When a small turning arm reaches out, its base disc tips on the servo that carries it. Four of these props hang under the disc and catch it on the deck below.

- Datum: the disc's underside. The disc is 3 mm thick, within 0.15, and the deck is 6 mm below the datum.
- The prop fits a slot of 10 × 3.3 mm through the disc, and must hold there by itself when the arm is lifted.
- It must not drag on the deck while the disc is level, but should bear before the disc has sunk 0.5 mm there.
- Load: 6.5 N upward from the deck, while sliding in either direction.
- Pupils fit it by hand, with no tools or glue.
- 12,000 a year.

A flat piece standing on edge fills the 3.3 mm slot, so this is laser-cut from 3 mm acrylic. Its head is 13 mm wide and bears on the disc 1.5 mm beyond each end of the slot. At 5.7 mm high it clears the deck by 0.3, and its round edge slides either way.

Each of two prongs has a barb that catches 0.3 mm on top of the disc. The barbs sit 3.2 mm up, for the thickest sheet. In the thinnest the skid can hang 0.35 lower and brush the deck, with only its own weight.

Acrylic is brittle, so the prongs' gap matters. If it stopped at the disc's underside, each 2.7 mm prong would bend 0.3 mm over 3.4 mm: 1.5 × 2.7 × 0.3/3.4² is 10% strain, and it would snap. I run the gap 3.9 mm on into the head, leaving a 1.8 mm web that bends too. I estimate 1% strain, to be tested.

The model, in CadQuery:

```python
"""Skid. Its barbed prongs snap into a slot of the disc, and its round head props the disc on the deck when the arm tips.

Drawn lying flat: y = 0 is the disc's underside, and +y is up once it is fitted."""

import cadquery as cq

SHEET = 3  # extruded, within 0.15
LEAD_IN = 0.3  # off the outer side of each prong at its tip
SKID_SLOT_L = 10
SKID_HEAD_W, SKID_HEAD_H = 13, 5.7  # the disc may sink 0.3 before a skid bears
PRONG_L, PRONG_GAP, PRONG_PLAY = 6.2, 4.4, 0.1
BARB, BARB_AT, BARB_LAND = 0.4, 3.2, 0.4  # catches 0.3 on top of the disc
SKID_WEB, SKID_WEB_R = 1.8, 1  # the gap runs on into the head, whose web lets the barbs through with 5 N at 1% strain

flank = SKID_SLOT_L / 2 - PRONG_PLAY
side = [(flank, 0), (flank, BARB_AT), (flank + BARB, BARB_AT), (flank + BARB, BARB_AT + BARB_LAND), (flank - LEAD_IN, PRONG_L)]
gap = (
    cq.Workplane("XY")
    .box(PRONG_GAP, SKID_HEAD_H + PRONG_L, SHEET, centered=(True, False, False))
    .edges("|Z")
    .fillet(SKID_WEB_R)
    .translate((0, SKID_WEB - SKID_HEAD_H, 0))
)
skid = (
    cq.Workplane("XY")
    .moveTo(-SKID_HEAD_W / 2, 0)
    .threePointArc((0, -SKID_HEAD_H), (SKID_HEAD_W / 2, 0))
    .polyline([*side, *[(-x, y) for x, y in reversed(side)]], includeCurrent=True)
    .close()
    .extrude(SHEET)
    .cut(gap)
)

result = skid
```
